Design the rear edge of a cold frame's lid, which is also the moving half of its hinge.

The fixed half is a 6.5 mm bead, about 953 mm long, on a 1.2 mm neck that points straight down to a rail 14.6 mm below the bead's centre. The lid slides on endwise. It must not lift off, must shed rain over the joint, and must stop at 70 degrees of opening. Shut, it slopes at 9.3 degrees.

From the bead's centre, down the lid: the glazing (3.8 mm twin-wall polycarbonate, 981 mm wide) begins at 5.9 mm and the side rails at 17 mm. Their undersides lie 3 mm below the lid's middle plane. A 2.9 mm screw from below joins each at 21 mm, 493.7 mm either side of the middle.

End stops, 482 mm either side of the middle: a plug with a 3 mm nub at the left, a 4.2 mm tapping screw with a 12 mm head at the right.

A gust pushes the hinge rearward with about 65 N. Outdoors; 60,000 a year.

A hinge as long as the lid leaves no gap for rain, and extrusion gives it for the price of the section: 6063 aluminium, anodised, 996 mm long.

The socket has a 7.1 mm bore, 0.3 mm of play a side, and a 1.3 mm wall. Its mouth is only what the neck sweeps through in 70 degrees, plus clearance. That leaves an opening of 5.2 mm, which the 6.5 mm bead cannot pass. At the mouth's rear edge a heel reaches 9 mm from the axis and lands flat on the neck, which ends the travel.

In front of the socket, a channel 13 mm deep pinches the glazing. Its lower leg runs on 8 mm as a tongue under the side rails, with a 3.3 mm hole for each corner screw.

A 5 mm flat along the socket's top seats the stop screw's head. One 3.2 mm hole near each end takes the plug's nub and the screw.

CAD program (FreeCAD, mm):

```python
"""Lid rear rail. Z runs along it, from its middle; +X points to the lid's underside and +Y down the lid.

The bead's centre lies at X = 0, Y = -4.
"""

import math

import FreeCAD as App
import Part
from FreeCAD import Vector

WIDTH = 1000
SLOPE = 9.3
INSET = 5                                   # from the outer corner to the middle of a wall
WALL_X = WIDTH / 2 - INSET
SHEET = 3.8
RAIL_W = 6
RAIL_H = 13
T = 0.85                                    # wall
PINCH, ENTRY = 3.3, 4.8                     # between the free barbs, and at the flared mouth
LEAN, LAND, BARB, FLARE = 4, 3.2, 0.25, 1.3         # from a leg's tip: it leans in, lies on the sheet, bites it, and flares at 30 degrees
ROOT_R = 0.3
PLAY, NECK = 0.3, 1.2
SCREW_HOLE = 3.3
HINGE_R = 3.25
HOOD_T, HEEL, HEEL_T = 1.3, 9, 1.2          # wall of the lid's socket, and the heel that stops it
SOCKET_R = HINGE_R + PLAY
HOOD_R = SOCKET_R + HOOD_T
HOOD_BACK = HOOD_R - T                      # from the hinge to the channel of the lid's rear rail
OPEN = 70
OVERHANG = 0.5
LID_HALF = WALL_X + RAIL_W / 2 + OVERHANG
HOOD_LEN = 2 * (LID_HALF - OVERHANG)
TONGUE = 8                                  # the long rails reach under the side rails and are screwed to them
PAD_FROM = 2.6
PAD_TO = 7
CORNER_X = LID_HALF - (PAD_FROM + PAD_TO) / 2
HOOD_FLAT, HOOD_ANGLE = 5, 20               # flat along the socket's top, leaning to the rear: the seat of the stop screw
HOOD_HOLE, HOLE_AT = 3.2, 16                # one at each end of the flat, for the nub and for the stop screw
STOP_X = HOOD_LEN / 2 - HOLE_AT


def corners(body, *points):
    """The lengthwise edges at these points of the section."""
    return [min(body.Edges, key=lambda e: e.CenterOfMass.distanceToPoint(Vector(x, y, 0))) for x, y in points]


def lines(*points):
    return Part.makePolygon([Vector(x, y, 0) for x, y in points]).Edges


def arc(*points):
    return Part.Arc(*[Vector(x, y, 0) for x, y in points]).toShape()


def lip(depth):
    """The inner face of a leg's end. It is drawn free, with the barb in the sheet that spreads it."""
    barb = depth - FLARE - BARB
    return [(ENTRY / 2, depth), (PINCH / 2, depth - FLARE), (PINCH / 2, barb), (SHEET / 2, barb), (SHEET / 2, depth - LAND)]


def leg(depth=RAIL_H):
    out, waist = RAIL_W / 2, SHEET / 2 + T
    return [(out, depth - LEAN), (waist, depth - LAND), (waist, depth - FLARE), (out, depth - FLARE / 2), (out, depth),
            *lip(depth), (out - T, depth - LEAN), (out - T, T)]


def opposite(points):
    return [(-x, y) for x, y in reversed(points)]


def tongued_channel():
    """Channel of the lid's long rails. One leg runs on as a tongue, under the ends of the side rails."""
    out, end = RAIL_W / 2, RAIL_H + TONGUE
    half = [(out + T, end), (out, end), (out, RAIL_H), *lip(RAIL_H), (out, RAIL_H - LAND), (out, T)]
    return [*half, *opposite(leg())]


def at_hinge(x, y, angle=0):
    """A point given from the hinge, in axes turned by the angle."""
    c, s = math.cos(math.radians(angle)), math.sin(math.radians(angle))
    return (x * c - y * s, x * s + y * c - HOOD_BACK)


def midway(a, b, r):
    """The middle of the arc about the hinge from a to b; a negative radius takes the long way round."""
    x, y = a[0] + b[0], a[1] + b[1] + 2 * HOOD_BACK
    return at_hinge(r * x / math.hypot(x, y), r * y / math.hypot(x, y))


def chord(r, offset):
    return math.sqrt(r**2 - offset**2)


def lid_rear_rail():
    """The socket's mouth is the room that the hinge rail's neck sweeps; the heel at its rear edge lands flat on the neck."""
    out, end, stop = RAIL_W / 2, RAIL_H + TONGUE, SLOPE - OPEN

    # where the channel's sides run into the hood
    front = at_hinge(out + T, chord(HOOD_R, out + T))
    rear = at_hinge(-out, chord(HOOD_R, out))

    # the seat's flat, and where its slanted sides run into the hood
    dx, dy = HOOD_R - T - HOOD_FLAT / 2, -HOOD_R / 2
    a, b, c = dx**2 + dy**2, HOOD_FLAT / 2 * dx + HOOD_R * dy, (HOOD_FLAT / 2) ** 2
    t = (-b - math.sqrt(b**2 - a * c)) / a
    flat = [(HOOD_FLAT / 2 + t * dx, HOOD_R + t * dy), (HOOD_FLAT / 2, HOOD_R)]
    seat = [at_hinge(x, y, 90 + HOOD_ANGLE) for x, y in [*flat, *opposite(flat)]]

    # the heel, from the hood round to the socket
    under, over = -NECK / 2 - HEEL_T, -NECK / 2
    heel = [at_hinge(x, y, stop) for x, y in
            [(chord(HOOD_R, under), under), (HEEL, under), (HEEL, over), (chord(SOCKET_R, over), over)]]

    # the front edge of the mouth
    gap = NECK / 2 + PLAY
    mouth = [at_hinge(chord(r, gap), gap, SLOPE) for r in (SOCKET_R, HOOD_R)]

    outline = Part.Wire([
        *lines(front, *tongued_channel(), rear),
        arc(rear, midway(rear, seat[0], HOOD_R), seat[0]),
        *lines(*seat),
        arc(seat[3], midway(seat[3], heel[0], HOOD_R), heel[0]),
        *lines(*heel),
        arc(heel[3], midway(heel[3], mouth[0], -SOCKET_R), mouth[0]),
        *lines(*mouth),
        arc(mouth[1], midway(mouth[1], front, HOOD_R), front),
    ])
    body = Part.Face(outline).extrude(Vector(0, 0, HOOD_LEN))
    body.translate(Vector(0, 0, -HOOD_LEN / 2))
    return body.makeFillet(ROOT_R, corners(
        body,
        (out, end), (out + T, end), (out, T), (-out, RAIL_H), (-ENTRY / 2, RAIL_H),
        heel[1], heel[2], mouth[1],
    ))


def hole_pair(point, way, d, depth, z):
    """Two holes, at -z and z along the rail."""
    return [Part.makeCylinder(d / 2, depth, point + Vector(0, 0, at), way) for at in (-z, z)]


tongue_holes = hole_pair(Vector(RAIL_W / 2 + T, RAIL_H + TONGUE / 2, 0), Vector(-1, 0, 0), SCREW_HOLE, 2 * T, CORNER_X)

way = Vector(math.cos(math.radians(HOOD_ANGLE)), math.sin(math.radians(HOOD_ANGLE)), 0)
hood_holes = hole_pair(Vector(0, -HOOD_BACK, 0) - way * HOOD_R, way, HOOD_HOLE, 2 * HOOD_T, STOP_X)

result = lid_rear_rail().cut(tongue_holes + hood_holes)
Part.show(result)
```
